The hood is the upper cover of an outdoor weeding robot; 100 are needed a year. From the middle of its tail edge, x forward and z up, its foot stands on a trim with corners at (0, ±178), (327, ±178), (583, ±128) and (603, ±37), whose 8 mm tongue is glued inside the foot, and a window is glued inside the 73 mm wide front face. A flat lid lies on top with its underside at z 77 and its corners at (22, ±134), (323, ±134), (546, ±90) and (566, 0), held by M3 screws with loose lock nuts under the hood at (27, 0), (438, ±105), (541, ±85) and (559, 0); twelve more screws hold the lid, and with it the hood, to a bridge at x 284 to 340, up to y ±116, and to four posts at (44, ±109) and (239, ±109), which all rise through the hood's top to z 77; the tank and electronics below must be reachable with the lid off, and warm air from a boiler needs at least 2,500 mm² of outlet in the tail, in sun and rain.

This is a large, shallow shell that has to stand sun and rain, at a volume that can't pay for an injection mould. I vacuum-form it from 5 mm ASA, which weathers well, then rout the opening and drill the vents. The shell has about 1.5 times the area of its plan, so the sheet thins to 5 / 1.5 = 3.3 mm on average, near the 3 mm drawn; a 3 mm sheet would leave only 2 mm. The walls lean in by 2 degrees so that the shell leaves its tool.

The long sides and the front roll into the top with a 43 mm radius, which ends just outside the lid's edge. The tail gets only 16 mm. Its face then stays flat up to 61 mm above the foot, and the vents need that: 36 holes of 10 mm in two fields, the highest reaching 56 mm. Together they open 36 x 78.5 = 2,830 mm².

The top is cut out to 12 mm inside the lid's outline. The ledge that remains carries the lid and its six 3.4 mm screw holes, and leaves an opening 244 mm wide for the bridge and the posts. The lock nuts under the ledge can't be held from above, so for service the lid's twelve screws into bridge and posts come out, and hood and lid lift off together.

CAD program (CadQuery, mm):

```python
"""Hood, drawn in the robot's frame: x points to the tail, z up from the floor.
The brief's datum, the middle of the foot's tail edge, lies at (56, 0, 361), and its x runs the other way."""

import math
import cadquery as cq

SKIN, DRAFT, SHUT = 3, 2, 0.15  # wall, draft, gap at a trimmed edge; creases carry a radius of one wall
APEX_X, FACET_X, TAIL_X, HALF_W = -555, -547, 56, 178
CHEEK, KINK_X = (-527, 128), -271
HOOD_Z = 361
LID_Z = 438
SHOULDER_R, TAIL_R = 43, 16
LID_INSET = 44
LID_TAIL_X = 34
LEDGE = 12
VENT_D, VENT_PITCH, VENT_GRID, VENT_MIDDLE = 10, 15, (6, 3), (95, 397)  # the boiler's warm air leaves by two fields of holes in the hood's tail
EDGE_HOLES = [(-503, 0), (-485, 85), (-485, -85), (-382, 105), (-382, -105), (29, 0)]
CLEAR = {3: 3.4, 4: 4.5, 5: 5.5, 6: 6.6}  # clearance holes
BIG = 1000


def tan(angle):
    return math.tan(math.radians(angle))


def both_sides(half):
    """An outline, anticlockwise, from its right half given nose first."""
    return [(x, -y) for x, y in half] + [(x, y) for x, y in half[::-1] if y]


def inset(points, by):
    """The anticlockwise polygon with each side moved in by that much."""
    out = []
    for a, b, c in zip(points[-1:] + points, points, points[1:] + points[:1]):
        u, v = (cq.Vector(*b) - cq.Vector(*a)).normalized(), (cq.Vector(*c) - cq.Vector(*b)).normalized()
        step = (u + v) * (by / (1 + u.dot(v)))
        out.append((b[0] - step.y, b[1] + step.x))
    return out


def slab(x, y, z):
    """A box between two values on each axis."""
    return cq.Workplane(origin=(x[0], y[0], z[0])).box(x[1] - x[0], y[1] - y[0], z[1] - z[0], centered=False)


HOOD_PLAN = both_sides([(APEX_X, 0), CHEEK, (KINK_X, HALF_W), (TAIL_X, HALF_W)])
LID_PLAN = [(LID_TAIL_X if x > 0 else x, y) for x, y in inset(HOOD_PLAN, LID_INSET)]
HOOD_OPENING, OPENING_R = inset(LID_PLAN, LEDGE), 6


def hood_body(depth):
    """The hood's solid, that far under its outer face: one shouldered prism along each side."""
    sides = [(a, b, TAIL_R if a[0] == b[0] else SHOULDER_R) for a, b in zip(HOOD_PLAN, HOOD_PLAN[1:] + HOOD_PLAN[:1])]
    low, high = HOOD_Z - 10, LID_Z + 0.3 - depth
    foot, head = (depth + (z - HOOD_Z) * tan(DRAFT) for z in (low, high))
    body = slab((-BIG, BIG), (-BIG, BIG), (0, LID_Z - depth))
    for a, b, radius in sides + [((FACET_X, 1), (FACET_X, -1), depth)]:
        way = (cq.Vector(*b) - cq.Vector(*a)).normalized()
        plane = cq.Plane(origin=(a[0], a[1], 0), xDir=(-way.y, way.x, 0), normal=way.toTuple())
        profile = cq.Workplane(plane).moveTo(BIG, high).lineTo(BIG, low).lineTo(foot, low)
        if radius > depth:
            run = (radius - depth) / tan(45 + DRAFT / 2)  # from the sharp corner to the arc's ends
            lean = math.radians(DRAFT)
            profile = profile.lineTo(head - run * math.sin(lean), high - run * math.cos(lean))
            profile = profile.tangentArcPoint((head + run, high), relative=False)
        else:
            profile = profile.lineTo(head, high)
        body = body.intersect(profile.close().extrude(BIG, both=True))
    if depth < SKIN:
        for corner in [CHEEK, (TAIL_X, HALF_W)]:
            near = [
                e
                for e in body.edges().vals()
                if math.dist((e.positionAt(0.5).x, abs(e.positionAt(0.5).y)), corner) < 35
                and abs(e.startPoint().z - e.endPoint().z) > 5
            ]
            body = body.newObject(near).fillet(SKIN - depth)
    return body


hood = (
    hood_body(0)
    .cut(hood_body(SKIN))
    .intersect(slab((-BIG, BIG), (-BIG, BIG), (HOOD_Z + SHUT, BIG)))
)

top = cq.Workplane(origin=(0, 0, LID_Z))
hood = hood.cut(top.polyline(HOOD_OPENING).close().extrude(2 * SKIN, both=True).edges("|Z").fillet(OPENING_R))
hood = hood.cut(top.pushPoints(EDGE_HOLES).circle(CLEAR[3] / 2).extrude(2 * SKIN, both=True))

for side in (-1, 1):  # vents
    hood = hood.cut(
        cq.Workplane("YZ", origin=(TAIL_X, side * VENT_MIDDLE[0], VENT_MIDDLE[1]))
        .rarray(VENT_PITCH, VENT_PITCH, *VENT_GRID)
        .circle(VENT_D / 2)
        .extrude(-3 * SKIN)
    )

result = hood
```
